A pipe clamp has two double-acting air cylinders, each of which drives a row of clamping shoes. Design the piston; 60 are needed a year.

- Cylinder bore 335 mm, stroke 104 mm, air at up to 16 bar on either side.
- The piston sits on a 30 mm stud at the end of a 60 mm rod. The clamping thrust goes into the rod's shoulder, which has a 2 mm chamfer. An M30 thin nut, 46 mm across flats and 15 mm high, holds the piston from the other side. A 2 mm O-ring in a groove of the stud, 12 mm from the shoulder, seals in the piston's bore.
- At both ends of the stroke the piston lands on a flat face. Air enters through the faces, 115 mm from the axis on the nut's side and 150 mm on the rod's side.
- Nothing may stand out beyond the landing face.
- It must seal both ways and must not touch the bore metal to metal.
- Keep the moving mass low.

At 16 bar the piston pushes with 141 kN. I mill it from 7075-T6 plate: about 9 kg, where steel would weigh 24 kg. The rod's shoulder bears on it with about 85 MPa. Across a diameter the bending stress averages about 60 MPa. The peak round the hole is higher, but the alloy's yield near 500 MPa leaves room for it.

The disc is 40 mm thick at its middle. Outside R90 both faces stand back 2 mm, so the piston lands on its boss and air from either port can spread all round it. That is just over 70 % of the face, which starts the piston; the rest joins in as the boss lifts. A recess 72 mm across and 16 mm deep hides the nut and takes a socket.

The rim is 334.4 mm. Two grooves leave 4.4 mm for 5 mm O-rings, which squeezes them by 12 %. Between them a 10 mm groove holds a guide band that keeps the aluminium off the bore. A disc cutter makes all three.

The part in CadQuery (millimetres):

```python
"""Piston."""

import cadquery as cq

BORE = 335
CORD_W = 6.6
PISTON_T, PISTON_D, PISTON_BOSS_R, PISTON_RELIEF, NUT_RECESS_D, NUT_RECESS = 40, 334.4, 90, 2, 72, 16
PISTON_SEAL_Z, BAND_W, BAND_T = (8.3, 31.7), 10, 2.5
PISTON_GROOVE = 4.4
ROD_THREAD = 30


def groove(r, floor, z, width):
    return cq.Workplane("XY", origin=(0, 0, z - width / 2)).circle(r).circle(floor).extrude(width)


r, bore, low, high = PISTON_D / 2, ROD_THREAD / 2 + 0.025, PISTON_RELIEF, PISTON_T - PISTON_RELIEF
piston = (
    cq.Workplane("XY")
    .circle(PISTON_BOSS_R)
    .extrude(PISTON_T)
    .union(cq.Workplane("XY", origin=(0, 0, low)).circle(r).extrude(high - low))
    .faces(">Z")
    .workplane(origin=(0, 0, PISTON_T))
    .cboreHole(2 * bore, NUT_RECESS_D, NUT_RECESS)
    .faces("<Z")
    .edges(cq.selectors.RadiusNthSelector(0))
    .chamfer(1)
)
for z in PISTON_SEAL_Z:
    piston = piston.cut(groove(r + 1, BORE / 2 - PISTON_GROOVE, z, CORD_W))
piston = piston.cut(groove(r + 1, BORE / 2 - BAND_T, PISTON_T / 2, BAND_W))

result = piston
```
